- Closes the front part of a small quadcopter's roof, over its circuit boards. It is the face that buyers see first and should look like metal.
- Datum: ground under the craft's centre; y to the tail, z up; mm.
- Opening in the upper shell, seen from the side: its edge runs through (y, z) −55.3, 50.3; −33, 49; −13, 48.8; −10.5, 52; 26.5, 52.3. Behind that the opening runs on under the tail cover, whose front edge stands at y 26.75.
- The back's curve to follow: z 54 at y −55, 59.3 at y −28, 56.8 at y 27.
- Two seats in the shell, at x 0, y −44.1 and 18.9, z 50, each with a 1.9 mm hole reached from below.
- It must pass air for cooling and for a pressure sensor: at least 400 mm² open, no hole over 2 mm.
- Loads: handling only. Dry outdoor use, dust.
- 100,000 a year.

The open area and the hole limit together call for many small holes, and at this volume they cost least when moulded in. I mould the cover in ABS, which takes plating, and chrome it for the metal look.

- **Holes:** 35 staggered rows of nine and eight, 2.25 mm apart. Each hole is about 1.45 mm at the skin, after draft. 296 of them give 296 × 1.65 = 490 mm².
- **Skin:** 1 mm thick and 0.3 mm proud of the back's curve, so the cover reads as a separate panel.
- **Fixing:** two 3.4 mm bosses stand on the seats and take 1.7 mm tapping screws from below. Both lie on the hole pattern, and their pilots run through the skin, so they look like two more holes.
- **Rim:** it follows the opening with 0.05 mm below, 0.15 mm at the front and, at the rear, 0.35 mm to the tail cover.

CAD program (FreeCAD, mm):

```python
"""Perforated cover."""

import math
import FreeCAD as App
import Part
from FreeCAD import Vector

THIN = 1.0
RIB_DRAFT = 0.6
LARGE = dict(pilot=1.4, boss=3.6)
NOSE_Y = -81
TAIL_Y = 66.8
SEAM_FRONT = 32.5
SEAM_REAR = 15.5
BACK = [  # y, height of the back, half width at the front seam, lean of the flank
    (NOSE_Y, SEAM_FRONT, 15.8, 2), (-79, 37, 16.3, 2), (-74.5, 43, 17.1, 2), (-66, 49, 18, 2), (-55, 54, 18.5, 1.5), (-44, 57.1, 18.7, 1.5),
    (-28, 59.3, 18.7, 1.5), (-12, 58.8, 18.5, 2), (5, 57.5, 18.1, 2.5), (27, 56.8, 18, 3.3), (46, 57.2, 17.9, 3.7), (TAIL_Y, 57.4, 17.8, 4)]
BACK_STATIONS = [-82.5, -81, -79.5, -77.5, -75, -72, -68.5, -64.5, -60, -55, -49, -42, -35, -28, -20, -12, -4, 4, 12, 20, 28, 36, 43, 49, 54, 58.5]
CROWN, BACK_EDGE, NOSE_BOW, NOSE_CORNER, TAIL_CORNER, TAIL_EDGE = 1.4, 3.6, 1.5, 4.6, 5, 2.6
GRILLE_EDGE = [(-55.3, 50.3), (-33, 49), (-13, 48.8), (-10.5, 52), (26.5, 52.3)]  # y, z
GRILLE_PROUD = 0.3
HOLE_D, HOLE_PITCH, ROW_PITCH, FIRST_ROW, ROWS = 1.5, 3.9, 2.25, -53.1, 35
COVER_SCREWS = [FIRST_ROW + 4 * ROW_PITCH, FIRST_ROW + 32 * ROW_PITCH]  # y
SEAT_Z = 50
BOSS_TOP = 56.85  # within the thickness of the back at both screws


def tan(degrees):
    return math.tan(math.radians(degrees))


def faired(rows, column):
    """A smooth function through one column of the rows that never overshoots, and runs on straight past the ends."""
    s, v = [r[0] for r in rows], [r[column] for r in rows]
    rate = [(v[k + 1] - v[k]) / (s[k + 1] - s[k]) for k in range(len(s) - 1)]
    slope = [rate[0], *(2 * p * q / (p + q) if p * q > 0 else 0 for p, q in zip(rate, rate[1:])), rate[-1]]

    def value(at):
        if not s[0] < at < s[-1]:
            k = 0 if at <= s[0] else -1
            return v[k] + slope[k] * (at - s[k])
        k = sum(a <= at for a in s) - 1
        h = s[k + 1] - s[k]
        t = (at - s[k]) / h
        return (1 + 2 * t) * (1 - t) ** 2 * v[k] + t * (1 - t) ** 2 * h * slope[k] + t * t * (3 - 2 * t) * v[k + 1] + t * t * (t - 1) * h * slope[k + 1]
    return value


def inside(curve, at, inset):
    """The curve that runs one wall below the given one."""
    return (min if inset >= 0 else max)(curve(at + inset * math.sin(a)) - inset * math.cos(a) for a in (math.radians(k) for k in range(-90, 91, 3)))


def bezier(points):
    curve = Part.BezierCurve()
    curve.setPoles(points)
    return curve.toShape()


def outline(*runs):
    """A closed wire: two points are a line, more a Bezier curve."""
    return Part.Wire([Part.makeLine(*r) if len(r) == 2 else bezier(r) for r in runs])


def across(points):
    return [Vector(-p.x, p.y, p.z) for p in reversed(points)]


def back(inset):
    """Nose, back and flanks, running on below the seam."""
    top, half, lean = (faired(BACK, k) for k in (1, 2, 3))
    stations = [(y, 0) for y in BACK_STATIONS]
    stations += [(TAIL_Y - TAIL_CORNER + (TAIL_CORNER - inset) * math.sin(a), 1 - math.cos(a)) for a in map(math.radians, (0, 22, 42, 60, 78))]
    wires = []
    for y, closed in stations:
        height = lambda behind: inside(top, y - behind, inset) - closed ** 1.5 * (TAIL_EDGE - inset)
        full = math.tanh(max(top(y) - SEAM_FRONT - 4, 0) / 9)
        flank = lambda z: inside(half, y, inset) - closed * (TAIL_CORNER - inset) - tan(lean(y)) * (z - SEAM_FRONT)
        point = lambda x, z: Vector(x, y - tan(1.5) * (z - SEAM_REAR) * min(max((y - 20) / 30, 0), 1), z)
        ridge, eaves, side, base = height(0), height(NOSE_BOW) - CROWN * full, height(NOSE_CORNER - inset) - (CROWN + BACK_EDGE - inset) * full, 8 - inset
        x = flank(eaves) - BACK_EDGE + inset
        knee = eaves - 2 * (ridge - eaves) * (BACK_EDGE - inset) / x
        corner = [point(flank(side), side), point(flank(knee), knee), point(x, eaves)]
        wall = [point(flank(base), base), corner[0]]
        wires.append(outline(wall, corner, [corner[2], point(0, 2 * ridge - eaves), point(-x, eaves)], across(corner), across(wall), [across(wall)[1], wall[0]]))
    return Part.makeLoft(wires, True, False, False, 8)


def side_view(points, reach=60):
    """A bar across the body, of this outline in y and z."""
    profile = Part.makePolygon([Vector(-reach, y, z) for y, z in [*points, points[0]]])
    return Part.Face(profile).extrude(Vector(2 * reach, 0, 0))


def stud(at, d, z0, z1, draft=RIB_DRAFT):
    """A round boss or core pin, d across at z0, drafted toward z1."""
    h = z1 - z0
    return Part.makeCone(d / 2, d / 2 - h * tan(draft), h, Vector(*at, z0))


def perforations():
    half = faired([(y, w - tan(lean) * (top - 4 - SEAM_FRONT)) for y, top, w, lean in BACK], 1)
    rows = [(FIRST_ROW + k * ROW_PITCH, 9 - k % 2) for k in range(ROWS)]
    return [((n - (count - 1) / 2) * HOLE_PITCH * half(y) / half(-40), y) for y, count in rows for n in range(count)]


def grille_rim():
    (y0, z0), *middle, (y1, z1) = GRILLE_EDGE
    return [(y0 + 0.15, z0 + 0.05), *((y - 0.05, z + 0.05) for y, z in middle), (y1 - 0.1, z1 + 0.05)]


def make_perforated_cover():
    screws, rim = [(0, y) for y in COVER_SCREWS], grille_rim()
    cover = back(-GRILLE_PROUD)
    cover = cover.common(side_view([(rim[0][0], 70), *rim, (rim[-1][0], 70)]))
    cover = cover.cut(back(THIN - GRILLE_PROUD))
    cover = cover.fuse([stud(at, LARGE["boss"] - 0.2, SEAT_Z, BOSS_TOP, -RIB_DRAFT) for at in screws])
    cover = cover.cut([stud(at, LARGE["pilot"], SEAT_Z - 0, 62) for at in screws])  # the pilots show as two of the holes
    return cover.cut([stud(at, HOLE_D + 0.2, 46, 62) for at in perforations() if all(math.dist(at, s) > 1 for s in screws)])


result = make_perforated_cover()
Part.show(result)
```
